Test tubes of 18 x 150 mm stand in a portable rack. The rack's body seats their lower ends; this part closes the body and holds the tubes upright. Datum: the body's upper edge.

- 5 x 15 tubes at 21 mm pitch, put in and taken out by hand.
- The body is about 111 x 329 outside at its edge. Its opening is 105.8 x 323.8, with 11 mm corners.
- Four posts in the body end 3 above the edge, at (±31.5, ±115.5), between the tubes. A 2.9 mm stainless tapping screw comes up through each and reaches in 7.
- Solvent drips, and washing between runs.
- No screw may show or collect drips on top.
- 1200 a year.

Seventy-five holes in one plate would be slow to machine 1200 times a year; a mould makes them in one shot. Polypropylene takes solvent drips and washing.

Each hole is 18.6, so a tube has 0.3 on every side. At 21 pitch only 2.4 of plate remains between holes. The plate is therefore 2.5 thick and has a 14 mm skirt round it for stiffness. The skirt is 109 x 327, a little inside the body's outline.

Below the skirt, a tongue along each long side drops into the body's opening and centres the part. The two are 0.8 thick, 2.5 deep and 290 long, with their outer faces 105.2 apart: that gives 0.3 a side. A tongue all round with 0.1 a side would be too tight: the shrinkage of polypropylene varies by some 0.2 %, or 0.6 over 324, and the body is moulded of the same, so it might not go in lengthwise. The ends therefore have no tongue, and the screws place the part lengthwise. Over the 231 between them the two mouldings may differ by 0.5, some 0.2 at each post, and the posts bend that far. Four 6.5 mm bosses come down to the posts. Their 2.3 pilots are 8.5 deep for 7 of screw and stop under the plate, so the top stays closed. The bosses clear the tubes by 2.6.

The part in build123d (millimetres):

```python
"""Rack top."""

from math import radians, tan
from build123d import *

X = Vector(1, 0, 0)
Z = Vector(0, 0, 1)


def corners(x, y):
    return [(i * x, j * y) for i in (-1, 1) for j in (-1, 1)]


DRAFT = 1
RIB_DRAFT = 0.5
PIN_DRAFT = 0.7
RACK_W = 112
RACK_L = 330
RACK_H = 68
RACK_R = 14
TOP_H, TOP_IN, TOP_T = 14, 1.5, 2.5
TUBE_PITCH = 21
TUBE_COLUMNS = 5
TUBE_ROWS = 15
TUBE_HOLE = 18.6
RACK_POSTS = corners(1.5 * TUBE_PITCH, 5.5 * TUBE_PITCH)
POST_H = 71
TOP_BOSS_D, TOP_PILOT = 6.5, 2.3
TUBE_SPOTS = [((i - (TUBE_COLUMNS - 1) / 2) * TUBE_PITCH, (j - (TUBE_ROWS - 1) / 2) * TUBE_PITCH) for j in range(TUBE_ROWS) for i in range(TUBE_COLUMNS)]


def slab(w, d, r, z0, z1, draft=0, at=((0, 0),), wall=0, mode=Mode.ADD):
    """A rounded rectangle, or a ring of that wall, drawn at z0 and leaning in by draft on its way to z1."""
    with BuildSketch(Plane.XY.offset(z0)) as plan:
        with Locations(*at):
            RectangleRounded(w, d, r) if r else Rectangle(w, d)
            if wall:
                RectangleRounded(w - 2 * wall, d - 2 * wall, r - wall, mode=Mode.SUBTRACT)
    faces = [face if z1 > z0 else -face for face in plan.sketch.faces()]
    for face in faces:
        extrude(face, amount=abs(z1 - z0), taper=draft, mode=mode)


def bosses(d, spots, z0, z1, draft=0, mode=Mode.ADD):
    """Round posts, d across at z0."""
    slim = d / 2 - abs(z1 - z0) * tan(radians(draft))
    with Locations(*[Plane((x, y, z0), X, Z if z1 > z0 else -Z) for x, y in spots]):
        if draft:
            Cone(d / 2, slim, abs(z1 - z0), align=(Align.CENTER, Align.CENTER, Align.MIN), mode=mode)
        else:
            Cylinder(d / 2, abs(z1 - z0), align=(Align.CENTER, Align.CENTER, Align.MIN), mode=mode)


def holes(d, depth, mouths, way):
    """Holes that start at the mouths and run along way."""
    with Locations(*[Plane(Vector(mouth), z_dir=way) for mouth in mouths]):
        Cylinder(d / 2, depth, align=(Align.CENTER, Align.CENTER, Align.MIN), mode=Mode.SUBTRACT)


def on(z, spots):
    return [(x, y, z) for x, y in spots]


w, length, r = RACK_W - 2 * TOP_IN, RACK_L - 2 * TOP_IN, RACK_R - TOP_IN
with BuildPart() as top:
    slab(w, length, r, 0, TOP_H, RIB_DRAFT)
    fillet(top.edges().group_by(Axis.Z)[-1], 1.5)
    slab(w - 3.8, 290, 0, 0, -2.5)  # tongues, along the long sides only: lengthwise the shrinkage varies too much
    slab(w - 5.4, length - 5.4, r - 2.7, -2.5, TOP_H - TOP_T, RIB_DRAFT, mode=Mode.SUBTRACT)
    holes(TUBE_HOLE, TOP_T, on(TOP_H, TUBE_SPOTS), -Z)
    bosses(TOP_BOSS_D, RACK_POSTS, TOP_H - TOP_T, POST_H - RACK_H, DRAFT)
    bosses(TOP_PILOT, RACK_POSTS, POST_H - RACK_H, TOP_H - TOP_T, PIN_DRAFT, Mode.SUBTRACT)

result = top.part
```
